In a battery toy, a small motor drives a plastic gear wheel through this piece, the first step of the reduction.

Datum: the motor's front face, on its shaft's axis.
- Shaft: 2 mm steel, plain, free end at 10 mm. A bearing boss, 6.15 mm across, stands 1.7 mm from the face.
- Wheel: nylon, 24 straight teeth, module 0.5, pressure angle 20°, outside diameter 13 mm. Its axis crosses at right angles, 8.5 mm from the face and 8.55 mm to the side.
- One turn of the shaft moves the wheel one tooth.
- The shaft turns anticlockwise seen from its free end. The wheel's teeth must then move toward the motor where they mesh.
- Up to 5,200 rpm and about 1 N of thrust.
- The case's roof lies 15 mm from the face.
- It must go on to the right depth without a gauge, and never slip.
- 100,000 a year.

One tooth a turn means a single-start thread with a lead of π × 0.5 = 1.57 mm, and the wheel's direction makes it right-handed. The pitch diameter is 5 mm, which with the 12 mm wheel fills the centre distance and leaves 0.05 mm of play.

The wheel's rim overlaps the thread over about 6.8 mm, so a length of 10 mm covers the mesh with some to spare at each end. Acetal runs well against nylon and is moulded between two jaws that open across the axis, with their joint running along it.

The bore is 1.94 mm for a press fit on the 2 mm shaft, and leaves 0.9 mm of wall under the thread. It is held to 1.90 to 1.97 mm, so even the widest bore grips. At 6.5 mm deep it steps down to 1.1 mm. The shaft stops on that step, which sets the depth, and the small hole lets the air out.

CAD program (FreeCAD, mm):

```python
"""Worm. Single start, right hand, pressed on the motor's 2 mm shaft; at +x a groove lies on z = 0.
z = 0 is the worm's middle, 8.5 mm from the motor's front face, and +z points to the shaft's free end.
MOTOR_Y, MOTOR_FACE and SMALL_AT are measured in the whole toy's frame."""

import FreeCAD as App
import Part
from FreeCAD import Vector
from math import pi, radians, tan

MOTOR_Y, MOTOR_FACE = 19.5, 47.5
PRESS_BORE = 1.94
MOTOR_SHAFT, VENT_BORE = (-28, 10), 1.1  # the shaft's two ends, from the motor's face; the press bore steps down to a vent, and the shaft stops on the step
MODULE, PRESSURE_ANGLE, BACKLASH, MESH_PLAY = 0.5, 20, 0.1, 0.05
WORM_PITCH_D, WORM_LENGTH, LEAD = 5, 10, pi * MODULE
SMALL_TEETH = 24
SMALL_AT = (MOTOR_Y - (WORM_PITCH_D + MODULE * SMALL_TEETH) / 2 - MESH_PLAY, 56)
WORM_FLOOR = MOTOR_FACE + MOTOR_SHAFT[1] - SMALL_AT[1]


def boss(at, d, z0, z1, draft=0):
    """A round boss or hole of diameter d at z0, which narrows toward z1."""
    height = abs(z1 - z0)
    base, way = Vector(*at, z0), Vector(0, 0, z1 - z0)
    if draft:
        return Part.makeCone(d / 2, d / 2 - height * tan(radians(draft)), height, base, way)
    return Part.makeCylinder(d / 2, height, base, way)


def lead_in(shape, at, d, z, way, size=0.3):
    """Chamfers the mouth at z of a hole that runs on along way (1 or -1)."""
    return shape.cut(Part.makeCone(d / 2 + size, d / 2, size, Vector(*at, z), Vector(0, 0, way)))


pitch, slope = WORM_PITCH_D / 2, tan(radians(PRESSURE_ANGLE))
half = lambda r: (LEAD + BACKLASH) / 4 + (r - pitch) * slope
root, beyond = pitch - 1.2 * MODULE, pitch + MODULE + 0.1

profile = Part.makePolygon([
    Vector(root, 0, -half(root)),
    Vector(beyond, 0, -half(beyond)),
    Vector(beyond, 0, half(beyond)),
    Vector(root, 0, half(root)),
    Vector(root, 0, -half(root)),
])
sweep = Part.BRepOffsetAPI.MakePipeShell(Part.makeHelix(LEAD, LEAD, pitch))
sweep.setBiNormalMode(Vector(0, 0, 1))  # keeps the profile upright and radial
sweep.add(profile)
sweep.build()
sweep.makeSolid()
groove = sweep.shape()

worm = Part.makeCylinder(pitch + MODULE, WORM_LENGTH, Vector(0, 0, -WORM_LENGTH / 2))
worm.rotate(Vector(0, 0, 0), Vector(0, 0, 1), 45)  # keeps the seam clear of the joints between turns
for turn in range(-4, 4):
    worm = worm.cut(groove.translated(Vector(0, 0, turn * LEAD)))
worm = worm.cut(boss((0, 0), PRESS_BORE, -WORM_LENGTH / 2, WORM_FLOOR))
worm = worm.cut(boss((0, 0), VENT_BORE, WORM_FLOOR, WORM_LENGTH / 2))
worm = lead_in(worm, (0, 0), PRESS_BORE, -WORM_LENGTH / 2, 1, 0.2)

result = worm
Part.show(result)
```
